We need a cover for one opening under the hollow beam of an outdoor circuit breaker. Rods that move when the breaker operates pass inside, the lowest part 28 mm above the beam's underside, and nobody should be able to reach them from below.

Measure along the beam from the edge of the left leg's head plate. The plate that carries the drive cabinet begins at 272 mm. Both plates lie against the beam's underside, as the cover will.

Across the beam, the opening is 260 mm wide between two lips. The lips are flat out to 176 mm either side of the centreline. They have M6 threads at 33 and 239 mm along, 155 mm either side of the centreline.

If a pole vents, its gas must leave beyond the legs and not here, next to the cabinet doors. The cover carries only its own weight. It sees rain and −30 to +40 °C. Quantity: 400 a year.

A flat sheet is enough, because the cover carries no load and the lips already give it a plane seat. It is laser-cut from 2 mm galvanised DX51D, which needs no further coating, and has no folds.

It is 266 mm long, which leaves 3 mm to the plate at each end. The width of 352 mm uses the lips' whole flat and stops where their bends begin. That gives 46 mm of overlap on each side of the 260 mm opening.

Four 6.6 mm holes take the M6 screws, 30 mm from the ends and 21 mm from the sides.

There are no slots. Slots here would let vented gas out beside the cabinet doors, and fingers could come near the moving parts 28 mm above. The corners are rounded to 3 mm.

The part in OpenSCAD (millimetres):

```openscad
// Left bottom sheet. The origin is the middle of its underside, on the beam's centreline
// and 136 mm along from the edge of the head plate; z points up.

$fn = 96;

LEG_X = [-740, 740];
HEAD_W = 240;
BEAM_D = 380;
BEAM_T = 6;
BEAM_BEND = 8;
LIP_GAUGE = 310;
SHEET = 2;
CAB_X = 52;
HANGER_L = 800;
span = [LEG_X[0] + HEAD_W / 2 + 3, CAB_X - HANGER_L / 2 - 3];  // the sheet's two ends, along the beam from the beam's middle
eps = 0.01;

function corners_of(width, height) =
    [for (i = [-1, 1], j = [-1, 1]) [i * width / 2, j * height / 2]];

function bottom_screws(span) = corners_of(span[1] - span[0] - 60, LIP_GAUGE);

module rounded(width, height, radius) {
    offset(r = radius)
        square([width - 2 * radius, height - 2 * radius], center = true);
}

module drill(diameter, depth, places) {
    for (p = places)
        translate([p[0], p[1], -eps])
            cylinder(d = diameter, h = depth + 2 * eps);
}

difference() {
    linear_extrude(SHEET)
        rounded(span[1] - span[0], BEAM_D - 2 * (BEAM_T + BEAM_BEND), 3);
    drill(6.6, SHEET, bottom_screws(span));
}
```
